The job: turn a loose wheel with its axle in one direction and click past it in the other, inside a pool cleaner's wheel, under water.

Measured outwards from the flange of the axle's bush:
- The wheel's web stands at 5.4 mm. The part must fit between flange and web and pass the wheel's side thrust to the flange, which is 14.8 mm across.
- The axle is 7.95 mm thick. A 4 x 24 mm cross pin, already fitted at 3.3 mm, gives the drive; the part goes on over it from outside. Axle and pin can shift 0.6 mm endwise either way.
- Another pawl, fixed to the tub, lies below −1.5 mm.

The wheel's ratchet ring surrounds the part: 18 internal teeth with radial faces, 42.2 mm radius at the root and 40.2 mm at the crest. Seen from outside, the axle takes the wheel along anticlockwise.

Torque reaches 5.6 N m in a jam. When slipping, every tooth must pass without lasting bend, 18 times a turn at up to 45 rpm.

50,000 a year are needed.

I want pawl and spring in one piece, so it is moulded in acetal, which flexes repeatedly and does not corrode. Two opposite arms balance the push on the axle.

Each arm is 42 mm long, 2.7 mm thick and 3.8 mm wide, and stands on a spoke so that it pushes along its own length, 31.2 mm from the axis. In a jam it takes 5.6/(2 × 0.0312) = 90 N. Held at its root and located at its tip, it buckles at about 200 N. To pass a crest the tip moves about 2.4 mm, a strain of 1.5 × 2.7 × 2.4/42², well under 1 %.

The tips rest at 42.0 mm radius, slack in the tooth gap, so the arms are not bent while driving. A slot right through the 30 mm hub lets the part slide over the pin. A 14.8 mm face, 0.9 mm proud, meets the bush flange, with 0.7 mm of float in all.

CAD program (build123d, mm):

```python
"""Drive pawl. The axle's cross pin lies in its slot, and its hub takes the wheel's thrust to the bush.
z points outwards; z = 0 is the plate's inner face, 1.5 mm out from the bush's flange."""

from math import cos, radians, sin, tan
from build123d import *

THIN = 2.4  # the wheel's wall
DRAFT = 1
FINE = 0.7  # draft of the hub's raised face and of the slot
PIN_DRAFT = 0.6  # draft of the plate's outer edges
PIN_D, PIN_L = 4, 24
NOTCH = PIN_D + 0.2
FLANGE_W = 14.5
WEB = FLANGE_W - THIN + 0.1
AXLE_D = 7.95
BUSH_FLANGE = 14.8
NOTCH_Z = 7.4
RATCHET_R = 42.2
PAWL_L = 42
PAWL_T = 2.7
PAWL_W = 3.8
PAWL_ANGLE = 42
PAWL_HUB_R = 15
PAWL_TIP = ((RATCHET_R - 0.2) * cos(radians(PAWL_ANGLE)), (RATCHET_R - 0.2) * sin(radians(PAWL_ANGLE)))


def lean(height, angle=DRAFT):
    return height * tan(radians(angle))


def outline(*corners):
    """A flat face through corners (u, v); a third number rounds that corner."""
    with BuildSketch() as sketch:
        Polygon(*[c[:2] for c in corners], align=None)
        for u, v, radius in (c for c in corners if len(c) == 3):
            fillet(sketch.vertices().sort_by_distance((u, v, 0))[0], radius)
    return sketch.sketch


def turned(*corners):
    """A body of revolution about Z through corners (radius, z)."""
    with BuildPart() as body:
        revolve(Plane.XZ * outline(*corners), Axis.Z)
    return body.part


def peg(d, tip, root, hole=0, draft=FINE):
    """A round boss that is d across at z = tip and grows towards z = root."""
    length = abs(tip - root)
    return turned((hole / 2, tip), (d / 2, tip), (d / 2 + lean(length, draft), root), (hole and hole / 2 - lean(length, PIN_DRAFT), root))


def pad(x, y, length, width, root, tip, corner=0, draft=FINE):
    """A block or rib that is length x width at z = root and shrinks towards z = tip."""
    with BuildPart() as block:
        with BuildSketch(Plane.XY.offset(root)), Locations((x, y)):
            RectangleRounded(length, width, corner) if corner else Rectangle(length, width)
        extrude(amount=tip - root, taper=draft)
    return block.part


def pawl():
    """A hub with two spokes, each with a springy arm that lies slack in a gap of the ratchet and pushes along its own length."""
    x, tip = PAWL_TIP
    inner, outer, root, slope = x - PAWL_T / 2, x + PAWL_T / 2, tip - PAWL_L, tan(radians(PAWL_ANGLE))
    half = outline((0, 2 - PAWL_HUB_R), (outer, root - 6, 3), (outer, tip - PAWL_T / 2 / slope - 0.4), (x, tip, 0.3), (inner, tip - PAWL_T / 2 * slope), (inner, root - 1, 1.5), (0, 3))
    with BuildPart() as plate:
        with BuildSketch():
            Circle(PAWL_HUB_R)
            with PolarLocations(0, 2):
                add(half)
        extrude(amount=PAWL_W, taper=PIN_DRAFT)
    return plate.part


hub, bore = PAWL_W + NOTCH_Z - WEB + 0.1, AXLE_D / 2 + 0.05
with BuildPart() as plate:
    add(pawl())
    add(peg(BUSH_FLANGE, hub, 0))
    add(turned((0, hub), (bore + 0.5, hub), (bore, hub + 0.5), (bore, PAWL_W), (0, PAWL_W)), mode=Mode.SUBTRACT)
    add(pad(0, 0, PIN_L + 0.6, NOTCH + 0.05, hub, PAWL_W), mode=Mode.SUBTRACT)

result = plate.part
```
